On each side of a laboratory instrument, an arm's guard reaches forward from the tower, and this piece carries it; 1000 are needed a year. With the datum on its outer face at the tower's front, y rearward and z up, it sits in an 8 mm gap between an upright and two sheet ears, held by M4 screws at y 11 and 78, z ±23; a nut pressed into the upright's rear flange limits it at y 106, and the arm passes below at z −45. At y −368 a joint piece, 80 mm high, is fastened by three M3 screws, 4 mm inboard at z 0 and ±21, and someone leaning on the guard puts 50 N down at a point 155 mm farther forward, while a soft tubing bundle may brush the inner face.

The piece is a cantilever loaded on edge, so a plain flat bar is enough: 6063-T6, 80 x 8 mm, sawn to 473 mm. The 8 mm fills the gap, and the 80 mm height meets the joint and stays 5 mm above the arm.

At the front screw holes the moment is 50 N x 534 mm = 26,700 N mm. The section modulus there is 7,580 mm³, so the stress is 3.5 MPa. About the middle of the four screws it is 28,400 N mm, or some 175 N on each M4 from the moment.

The joint's three M3 threads go straight into the bar's end, 9 mm deep, with 2.5 mm of metal on either side. No bracket is needed.

All holes are symmetrical about mid-height, so one part fits both sides. The long edges are rounded to 1 mm for the tubing. A jig guides drill and tap, and powder coat finishes it.

The model, in CadQuery:

```python
"""Guard side. Built as the right one, about the middle of its outer face's height, at the upright."""

import cadquery as cq

HEIGHT = 560
PITCH = {2.5: 0.45, 3: 0.5, 4: 0.7, 5: 0.8, 6: 1}
CLEAR = {2.5: 2.9, 3: 3.4, 4: 4.5, 5: 5.5}
GUARD_LOW, GUARD_T, GUARD_R, GUARD_JOINT, GUARD_ROOT = 480, 8, 1, -368, 105
GUARD_H = HEIGHT - GUARD_LOW
GUARD_Z = GUARD_LOW + GUARD_H / 2
GUARD_FRONT_SCREWS, GUARD_REAR_SCREWS = ([(y, GUARD_Z + z) for z in (-23, 23)] for y in (11, 78))  # into the ears of liner and frame
GUARD_SCREWS = GUARD_FRONT_SCREWS + GUARD_REAR_SCREWS
GUARD_TAP_DEEP = 9
JOINT_SCREWS = (-21, 0, 21)


def blind_taps(body, spots, d, deep):
    """Threads down to deep, drilled three pitches deeper."""
    return (
        body.pushPoints(spots).hole(d, deep)
        .pushPoints(spots).hole(d - PITCH[d], deep + 3 * PITCH[d])
    )


GUARD_SIDE_HOLES = [(y, z - GUARD_Z) for y, z in GUARD_SCREWS]

joint = cq.Workplane("XZ", origin=(-GUARD_T / 2, GUARD_JOINT, 0))

side = (
    joint.rect(GUARD_T, GUARD_H)
    .extrude(GUARD_JOINT - GUARD_ROOT)
    .edges("|Y")
    .fillet(GUARD_R)
    .copyWorkplane(cq.Workplane("YZ"))
    .pushPoints(GUARD_SIDE_HOLES)
    .hole(CLEAR[4])
    .copyWorkplane(joint)
)
side = blind_taps(side, [(0, z) for z in JOINT_SCREWS], 3, GUARD_TAP_DEEP)

result = side
```
